A carbon tube, 20 mm outside and 17 mm inside, ends in a universal joint. Please design the piece between them, 300 a year.

Take the end face of the joint's hub as zero, with the tube upward. The hub has a 12 mm bore, free for 14 mm, and a 5 mm cross hole 7 mm below zero, through which a pin will hold your piece. That cross hole also sets the angle between the shaft's two ends, to a quarter of a degree.

The shaft carries 16 N m and, at its end stops, a pull or push of 8 kN. Inside the tube a plunger, 16.7 mm across, moves up and down like a piston. At the end of its overrun it comes down to 5 mm above zero. Air and any water must get out below it. Low mass matters.

The tightest place is the 12 mm stub where the pin crosses it. About 55 mm² remain there, and 8 kN load them with 147 MPa, so the piece is turned from 7075.

The tube is glued into a socket 30 mm deep. Over 1,885 mm² the same pull is only 4 MPa in the glue. The socket is 20.15 mm wide to leave room for the glue, and its wall of 1.4 mm saves mass.

The tube rests on a ledge at 7 mm. Below it a well, 17.4 mm across, goes down to 3 mm, so the plunger can dip past the tube's end and still keep 2 mm from the floor. A 3 mm cross hole at 5 mm lets air and water out of the well.

The 5 mm hole in the stub is reamed. A jig pin in it sets the angle while the glue cures.

CAD program (CadQuery, mm):

```python
"""Tube end. From the lower joint's hub at z = 0; the stop plug dips into the well under the tube."""

import cadquery as cq

JOINT_D, JOINT_HALF, JOINT_BORE, JOINT_PIN_D, JOINT_PIN_AT, STUB_L = 25, 28, 12, 5, 21, 14  # DIN 808, 25 x 56
SHAFT_TUBE_D = 20
GLUE_GAP = 0.15
TUBE_END_D, TUBE_END_L, TUBE_END_LEDGE, TUBE_END_FLOOR, TUBE_END_WELL = 23, 37, 7, 3, 17.4
BREATHER_D, BREATHER_Z = 3, 5  # the tube breathes and drains through its lower end
LEAD = 0.5  # lead-in chamfer of seats and spigots

STUB_D = JOINT_BORE - 0.02

r, socket, stub, well = TUBE_END_D / 2, (SHAFT_TUBE_D + GLUE_GAP) / 2, STUB_D / 2, TUBE_END_WELL / 2
end = (
    cq.Workplane("XZ")
    .polyline([(0, -STUB_L), (stub - LEAD, -STUB_L), (stub, LEAD - STUB_L), (stub, 0), (r - LEAD, 0), (r, LEAD), (r, TUBE_END_L), (socket + LEAD, TUBE_END_L),
               (socket, TUBE_END_L - LEAD), (socket, TUBE_END_LEDGE), (well, TUBE_END_LEDGE), (well, TUBE_END_FLOOR), (0, TUBE_END_FLOOR)])
    .close()
    .revolve(360, (0, 0), (0, 1))
)
for z, d in ((JOINT_PIN_AT - JOINT_HALF, JOINT_PIN_D), (BREATHER_Z, BREATHER_D)):
    end = end.cut(cq.Workplane("XZ").center(0, z).circle(d / 2).extrude(JOINT_D / 2, both=True))

result = end
```
